- Job: ends the upward swing of a sprung wheel arm under a small indoor robot, softly, at 4.7° above level.
- It sits on a steel rod, 9.525 mm thick, that hangs from the underside of a plate, and has that plate behind it.
- A coil spring with a 20.4 mm inside diameter surrounds it and must move freely.
- The arm's seat lies 54 mm below the plate when level. The rod passes through it in a 15 mm hole.
- The arm's pivot is 157 mm from the rod's axis.
- At 4.7° the arm's top corner is 1.9 mm from the plate. It would strike it at 5.6°, when the seat has risen another 2.5 mm at the rod.
- On a hard sill the wheel brings about 220 N to the seat. The spring takes about 180 N of that at the end of travel.
- It must stay up on the rod without a fastener.
- 400 a year.

The part is a plain rubber tube, cut to length from extruded stock, so it needs no mould.

Its length sets the stop. At 4.7° the seat under the tube's far edge, 166 mm from the pivot, has risen 166 × tan 4.7° = 13.6 mm. That leaves 54 − 13.6 = 40.4 mm, which is the length.

The bore is 8.8 mm, 0.7 less than the rod, so that the tube holds itself up. An extruded bore of this size varies by about 0.4 mm either way. A bore of 9.2 mm could thus come out at 9.6 mm, and the tube would slide down; with 8.8 mm at least 0.3 mm of grip is left. The outside is 18 mm, which leaves 1.2 mm all round inside the spring. On the rod it swells to 18.4 mm, and 1 mm is left.

The tube bears only on the ring between the 15 mm hole and its own edge, about 78 mm². The 40 N that the spring leaves over makes 0.5 MPa there, which natural rubber takes.

The tube is first touched at 4.7° and then yields, so the rubber must be hard: 70 Shore A, with a modulus of about 5.5 MPa. With the 8.8 mm bore its section is 194 mm², which makes 5.5 × 194 / 40.4 = 26 N/mm, and 40 N shorten it by 1.5 mm. The slanting seat takes another 0.7 mm to bear all round. Under full load the arm thus rises about 2.2 mm further at the rod, to 5.5°, and just stays off the plate. A much softer grade would let metal strike metal.

The part in OpenSCAD (millimetres):

```openscad
// Bump buffer.

$fn = 96;

WHEEL_D = 150;
AXLE_Z = WHEEL_D / 2;
ARM_LONG = 105;
ARM_BOSS = 50;
ARM_TAIL = 10;
BUMP = 4.7;
SPRING_AHEAD = 52;
SPRING_SINK = 2;
BUMP_D = 18;
BUFFER_BORE = 8.8; // grips the 9.525 rod even if it is extruded 0.4 too wide
DECK_Z = 112;
SPRING_SEAT = AXLE_Z - ARM_BOSS / 2 + ARM_TAIL - SPRING_SINK;
SPRING_FITTED = DECK_Z - SPRING_SEAT;
BUMP_LONG = round(10 * (SPRING_FITTED - (ARM_LONG + SPRING_AHEAD + BUMP_D / 2) * tan(BUMP))) / 10;
eps = 0.01;

module tube(outside, inside, length) {
    difference() {
        cylinder(d = outside, h = length);
        translate([0, 0, -eps])
            cylinder(d = inside, h = length + 2 * eps);
    }
}

tube(outside = BUMP_D, inside = BUFFER_BORE, length = BUMP_LONG);
```
